- Spacer behind the cheek panel of a robot's head. It sets a motion sensor back from knocks and carries an arched brow. Two a year, one for each side of the head.
- Datum: eye centre, in the plane of the cheek.
- Cheek: 1 mm sheet with a 24 mm hole. Two M2.5 × 10 screws pass through it, 16 mm ahead and behind.
- Sensor: its flange lies against the spacer's back and has 4 mm of thread. Its lens, 23.6 mm across, stands 2 mm forward of the flange and should lie at least 3 mm behind the cheek's outer face.
- Brow: 1 mm ABS, 25.3 mm inner radius about a point 1 mm ahead of and 1 mm below the eye centre. It is cemented to the spacer. Along this joint its front edge stands back from the cheek's inner face, by 0.3 mm at the rear and 1.3 mm at the front.
- A folded flap of the cheek takes the front upper corner, above a line that passes 11.9 mm over a point 20.5 mm ahead and rises rearward at 42 degrees.
- Indoors; only the brow's weight and light touches.

Screw length leads to 5 mm; lens depth asks for at least 4 mm. The 10 mm screw passes 1 mm of cheek and 5 mm of spacer and fills the 4 mm of thread, while the lens ends up 4 mm behind the outer face. So it is milled from 5 mm PVC sheet.

The upper edge is an arc of 25.25 mm radius, 0.05 mm inside the brow. That gives the cement a land about 33 mm long. The brow's front edge stands back from the cheek, so of the spacer's 5 mm the land takes 4.7 mm at the rear and 3.7 mm at the front. The front upper corner is cut off at 42 degrees to clear the flap.

Both ends are trimmed 20.5 mm from the centre, 4.5 mm beyond the screws, and the bottom 16 mm below it, which leaves 4 mm under the 24 mm eye hole. The screw holes are 2.7 mm.

Nothing is countersunk or stepped, so the same piece turned over fits the other side.

The part in build123d (millimetres):

```python
"""Eye ring. Sets the motion sensor back from the cheek, and carries the brow. It is turned over for the right side.

Drawn for the left side: x runs rearward from the cheek's front edge, y up from the ground, and z outward
from the ring's back, where the sensor lies. The eye centre is at x 46.5, y 64.
"""

from math import asin, cos, degrees, radians, sin, tan
from build123d import *

BOARD = 5  # the sheet's thickness
SKIN = 1
GLUE_GAP = 0.1  # play for cement between the ring's edge and the brow, on the diameter
NOSE_BEND_Z = 46
NOSE_BEND_R = 18
NOSE_SLOPE = 33
EAR_Y = 28.2
EAR_LEAN = 15
EAR_FOLD = 26
PANEL_SCREW_HOLE = 2.7
CHEEK_X = 12.5
CHEEK_Y = 35.3
CHEEK_SPLAY = 18
CHEEK_TOP, CHEEK_R, CHEEK_BEND_R = (45.5, 63), 26.3, 12
EYE, EYE_D, EYE_SCREW_PITCH = (46.5, 64), 24, 32
EYE_RING_START, EYE_RING_END, EYE_RING_Z = 26, 67, 48
Y = Vector(0, 1, 0)
Z = Vector(0, 0, 1)


def facing(origin, normal, x_dir):
    """The place of a part whose z axis points along normal."""
    return Location(Plane(origin, x_dir=x_dir, z_dir=normal))


SIDES = (-1, 1)  # left, right


def cheek_point(side, along, z, out=0):
    """A point on a cheek: so far from its front edge, so high, and so far outside it."""
    a = radians(CHEEK_SPLAY)
    return Vector(CHEEK_X + along * cos(a) - out * sin(a), side * (CHEEK_Y + along * sin(a) + out * cos(a)), z)


def on_cheek(side, along, z, out=0):
    here = cheek_point(side, along, z, out)
    return facing(here, cheek_point(side, along, z, out + 1) - here, (cheek_point(side, along + 1, z, out) - here) * -side)


LEFT_CHEEK = Plane(on_cheek(-1, 0, 0))  # x along the cheek, y up, z outward
SLOPE_UP = Vector(sin(radians(NOSE_SLOPE)), 0, cos(radians(NOSE_SLOPE)))
SLOPE_OUT = Vector(-SLOPE_UP.Z, 0, SLOPE_UP.X)
SLOPE_START = Vector(NOSE_BEND_R, 0, NOSE_BEND_Z) + SLOPE_OUT * NOSE_BEND_R


def ear_fold(side):
    """The fold of an ear of the nose panel: its foot, its direction, and the way out along the ear, with the ear's normal."""
    lean, fold = radians(EAR_LEAN), radians(EAR_FOLD)
    along, outward = SLOPE_UP * cos(lean) - Y * side * sin(lean), Y * side * cos(lean) + SLOPE_UP * sin(lean)
    return SLOPE_START + Y * side * EAR_Y, along, outward * cos(fold) - SLOPE_OUT * sin(fold), SLOPE_OUT * cos(fold) + outward * sin(fold)


def cheek_fold():
    """The slanted fold of the left cheek, whose flap lies under the nose panel's ear: foot, direction, the ways along wall and flap, and angle."""
    foot, _, _, normal = ear_fold(-1)
    wall = LEFT_CHEEK.z_dir
    along = normal.cross(wall).normalized()
    rise = ((foot - LEFT_CHEEK.origin).dot(normal) - SKIN) / normal.Z
    return LEFT_CHEEK.origin + Z * rise, along, along.cross(wall), normal.cross(along), wall.get_angle(normal)


def box_sketch(x0, x1, y0, y1, radius=0):
    with BuildSketch(mode=Mode.PRIVATE) as sketch:
        with Locations(((x0 + x1) / 2, (y0 + y1) / 2)):
            RectangleRounded(x1 - x0, y1 - y0, radius) if radius else Rectangle(x1 - x0, y1 - y0)
    return sketch.sketch


def holes(places, diameter):
    """Through holes in the part that is being built."""
    with Locations(*places):
        Hole(diameter / 2)


EYE_SCREWS = [(EYE[0] + way * EYE_SCREW_PITCH / 2, EYE[1]) for way in SIDES]

foot, along, down, _, angle = cheek_fold()
clear = LEFT_CHEEK.to_local_coords(foot + down * CHEEK_BEND_R * tan(radians(angle / 2)))
with BuildPart() as ring:
    with BuildSketch():
        with Locations(CHEEK_TOP):
            Circle(CHEEK_R - SKIN - GLUE_GAP / 2)
        add(box_sketch(EYE_RING_START, EYE_RING_END, EYE_RING_Z, 100), mode=Mode.INTERSECT)
        with Locations(Pos(clear.X, clear.Y) * Rot(0, 0, degrees(asin(along.Z)))):
            Rectangle(200, 50, align=(Align.CENTER, Align.MIN), mode=Mode.SUBTRACT)
    extrude(amount=BOARD)
    holes([EYE], EYE_D)
    holes(EYE_SCREWS, PANEL_SCREW_HOLE)

result = ring.part
```
